On a tracked mower, a bracket outside each 3 mm vertical frame plate carries track load and pushes the plate inward with up to 1,240 N; this part backs the plate up from inside, under a box-shaped rail. Measured from the corner where the rail's flat underside meets the plate's inner face, the underside reaches 37 mm inward, the bracket's top edge lies 5 to 10 mm down, a swinging crank passes 41 mm inward, and a lifting deck rises to 51 mm below the underside. The corner itself holds a weld, the place is open to mud and rain, and 1,600 are needed a year.

The push arrives just below the rail, where the thin plate would otherwise dish inward. A flat rib in the bracket's plane carries it up into the rail's floor.

It is laser-cut from 6 mm S235, deburred, welded in and powder coated with the frame. The thickness takes a fillet weld on both faces. At the top it reaches 35 mm from the plate, which keeps it 2 mm inside the rail's edge and 6 mm clear of the crank. It is 46 mm high, so it overlaps the bracket by at least 36 mm and stays 5 mm above the deck.

A 5 mm cut at the inner corner clears the weld between rail and plate. That leaves 30 mm of seam on the rail, where the push gives only 1,240 / (30 × 6) = 7 MPa of shear. The free edge tapers by 5 mm to a rounded lower corner.

The part in OpenSCAD (millimetres):

```openscad
// Rail rib.

$fn = 96;

LINK_T = 6;
RAIL_RIB = [35, 46];

w = RAIL_RIB[0];
h = RAIL_RIB[1];
chamfer = 5;
taper = 5;
corner_r = 5;

// The rounded corner lies between the bottom edge and the sloping edge.
corner_angle = 180 - atan2(h, taper);
corner_u = w - taper - corner_r / tan(corner_angle / 2);

module outline() {
    hull() {
        polygon([[chamfer, 0], [w, 0], [0, -h], [0, -chamfer]]);
        translate([corner_u, -h + corner_r])
            circle(r = corner_r);
    }
}

// A laser-cut plate about the YZ plane
module flat_piece(t) {
    rotate([90, 0, 90])
        linear_extrude(height = t, center = true)
            children();
}

flat_piece(LINK_T) outline();
```
